This is the upright at each corner of a rover's body frame. The frame is 150 mm high, and heights run from the post's lower end. Two long rails, 20 mm square with M5 threads 14 mm deep in their ends, butt against its inner face, centred at 10 and 140 mm. Two cross rails of the same section butt against the neighbouring face at the same heights. Each cross rail has an angle bracket that needs an M5 fixing on that face, at about 38 and 112 mm, with a millimetre or two of adjustment. A flat panel closes the outer face, opposite the long rails, so nothing may stand proud there. The upper long rail can pull or push with 1.7 kN. Dry, dusty sites. We need four a year.

The rails are 20 mm square, so I saw the post from 20 mm slotted 6063 profile, 150 mm long. Its 6 mm slots take sliding M5 nuts, which gives the brackets their adjustment without a drilled hole.

The long rails are held by screws through the post into their threaded ends, so I drill 5.5 mm across it, 10 mm from each end. From the outer face each hole is counterbored to 9.5 mm, down to the slot's floor at 6.1 mm. A 5 mm cap head then lies 1.1 mm below the panel. An M5 × 25 screw crosses the remaining 13.9 mm and has 11 mm of thread in the rail. At 1.7 kN its 14.2 mm² carry 120 MPa.

The post's own ends stay plain, because nothing is fixed to them. Saw and drill are all it needs.

The model, in CadQuery:

```python
"""Post. The origin is on its axis at mid-length, 75 mm above the lower end; z runs up and +X is the outer face, under the panel."""

import cadquery as cq

CLEAR = {3: 3.4, 4: 4.5, 5: 5.5, 8: 9}  # clearance holes
BODY_H = 150
RAIL, SLOT, LIP, SLOT_DEEP, SLOT_WIDE, RAIL_CORE = 20, 6.2, 1.6, 6.1, 10.6, 4.2  # 20-series profile, slot 6
RAIL_CBORE = 9.5  # end screws

length = BODY_H
screws = (-(BODY_H - RAIL) / 2, (BODY_H - RAIL) / 2)

face, under, floor = RAIL / 2, RAIL / 2 - LIP, RAIL / 2 - SLOT_DEEP
half = [
    (face, SLOT / 2),
    (under, SLOT / 2),
    (under, SLOT_WIDE / 2),
    (under - 2, SLOT_WIDE / 2),
    (floor, SLOT_WIDE / 2 - (under - 2 - floor)),
]
slot = (
    cq.Workplane("XY")
    .polyline(half + [(u, -v) for u, v in reversed(half)])
    .close()
    .extrude(length / 2, both=True)
)

rail = (
    cq.Workplane("XY")
    .box(RAIL, RAIL, length)
    .edges("|Z")
    .fillet(1.5)
    .faces(">Z")
    .workplane()
    .hole(RAIL_CORE)
)
for angle in (0, 90, 180, 270):
    rail = rail.cut(slot.rotate((0, 0, 0), (0, 0, 1), angle))

result = (
    rail.copyWorkplane(cq.Workplane("YZ", origin=(RAIL / 2, 0, 0)))
    .pushPoints([(0, z) for z in screws])
    .cboreHole(CLEAR[5], RAIL_CBORE, SLOT_DEEP, RAIL)
)
```
